Each pole of our breaker needs a swinging contact that carries 63 A without pause and breaks up to 3 kA. It shares a 2 mm pivot pin with a rocker, which opens it by 19°.

From the pin, with contacts touching, x toward the supply cables and y off the panel:
- The fixed silver tip has its face at x = -7.3, y = -20 to -16, and is 5 mm wide.
- A spring of 4 mm outside diameter presses toward -x at y = -10. It is 5.8 mm long between the contact and the rocker's wall at x = 8, and gives 8.8 N.
- A round post on the rocker, with its nearest point at (5, 8), limits how far the spring can turn the contact.
- A copper braid, 3.8 mm thick, joins one flat side at (0, -9).
- Rocker and latch leave 2.2 mm between them on the pin.
- A trip paddle works at x = -5.9 to -4.3, y = -8.4 to -5.2.

Plan for 120,000 a year.

Current enters from the braid below the pivot and leaves at the nose, so the pin carries none of it. The contact is blanked from 2 mm ETP copper in a progressive die and silver plated. The plating is only microns thick, and arcs would burn it off a touching face; bare copper then oxidises and runs hot at a steady 63 A. So the copper ends 1 mm short of the fixed tip, at x = -6.3, and carries a silver tip 1 mm thick, 2 mm wide and 2.8 mm long. It is of silver tin oxide, which is slow to weld to the fixed tip, and is brazed on between electrodes, as a furnace would soften the whole blade.

- **Blade:** 4.7 mm wide at the spring's notch. 63 A / (4.7 x 2 mm) = 6.7 A/mm², and the braid has a flat wide enough for its weld.
- **Nose:** with its silver it reaches out 7.3 mm to the fixed tip while the blade stays back at x = -2.5, which leaves the trip paddle 1.8 mm. Rounded corners give the arc no sharp edge.
- **Notch:** 1.3 mm deep with a 4.2 mm floor, so the spring can't creep along the blade. Across the blade a plain floor wouldn't hold it: 4 mm of spring stands on a 2 mm edge, and if it slips off, the contact loses its pressure. So a nib 1.8 mm wide and 1 mm high stands in the middle of the floor and enters the spring's 2.9 mm bore; on the 2 mm blade its corners measure 2.7 mm across. At first touch the spring gives 8.8 x 10 / 18 = 4.9 N at the tip, and more as the rocker travels on.
- **Tail:** it meets the rocker's post at x = 5, which keeps the spring loaded while the contact is open.
- **Bore:** 2.1 mm, free on the pin.

The model below shows the copper and its silver tip as one solid.

CAD program (build123d, mm):

```python
"""Moving contact."""

from build123d import *

CUT = Mode.SUBTRACT
COPPER = 1.5
COIL_X = -6.4
WIRE = 3.2
TIP = (1, 4, 5)
TIP_Y = 30
PIVOT = Vector(5, 48)  # pin of rocker, contact and latch, in the pole's axes; PAWL, SEAT and CONTACT_SPRING_Y count from it, as the contacts touch
PAWL = Vector(7.5, 8)
SEAT = 2.2
CONTACT_SPRING_Y = -10
BLADE_T = 2
NOSE_TIP = (1, 2.8)  # silver tin oxide, brazed on the nose: thickness, length
NIB = (1, 1.8)  # enters the contact spring's bore: height, width
FIXED_X = COIL_X + WIRE / 2  # back of the fixed contact
FACE_X = FIXED_X + COPPER + TIP[0]  # where the contacts meet


def outline(*points, mode=Mode.ADD):
    """A polygon through the points, whichever way round they run."""
    area = sum(Vector(a).cross(Vector(b)).Z for a, b in zip(points, points[1:] + points[:1]))
    return Polygon(*(points if area > 0 else points[::-1]), align=None, mode=mode)


nose, y, back, tail = FACE_X + NOSE_TIP[0] - PIVOT.X, TIP_Y - PIVOT.Y, 3.5, PAWL.X - 2.5
notch = [(back, CONTACT_SPRING_Y + 2.6), (SEAT, CONTACT_SPRING_Y + 2.1), (SEAT, CONTACT_SPRING_Y - 2.1), (back, CONTACT_SPRING_Y - 2.6)]
with BuildPart() as contact:
    with BuildSketch() as plan:
        outline((-2.5, 0), (tail - 2.5, 10.5), (tail, 10.5), (tail, 6.5), (back, 2), *notch,
                (back, y + 2), (-2, y - 4.5), (nose, y - 2.2), (nose, y + 2), (-2.5, y + 4.5))
        fillet(plan.vertices().filter_by(lambda v: v.Y < y + 5 or v.Y > 10), 1.2)
        with Locations((nose, y)):  # silver tip; its inner half, like the nib's, merges with the copper
            RectangleRounded(2 * NOSE_TIP[0], NOSE_TIP[1], 0.3)
        with Locations((SEAT, CONTACT_SPRING_Y)):
            Rectangle(2 * NIB[0], NIB[1])
        Circle(2.7)
        Circle(2.1 / 2, mode=CUT)
    extrude(amount=BLADE_T / 2, both=True)

result = contact.part
```
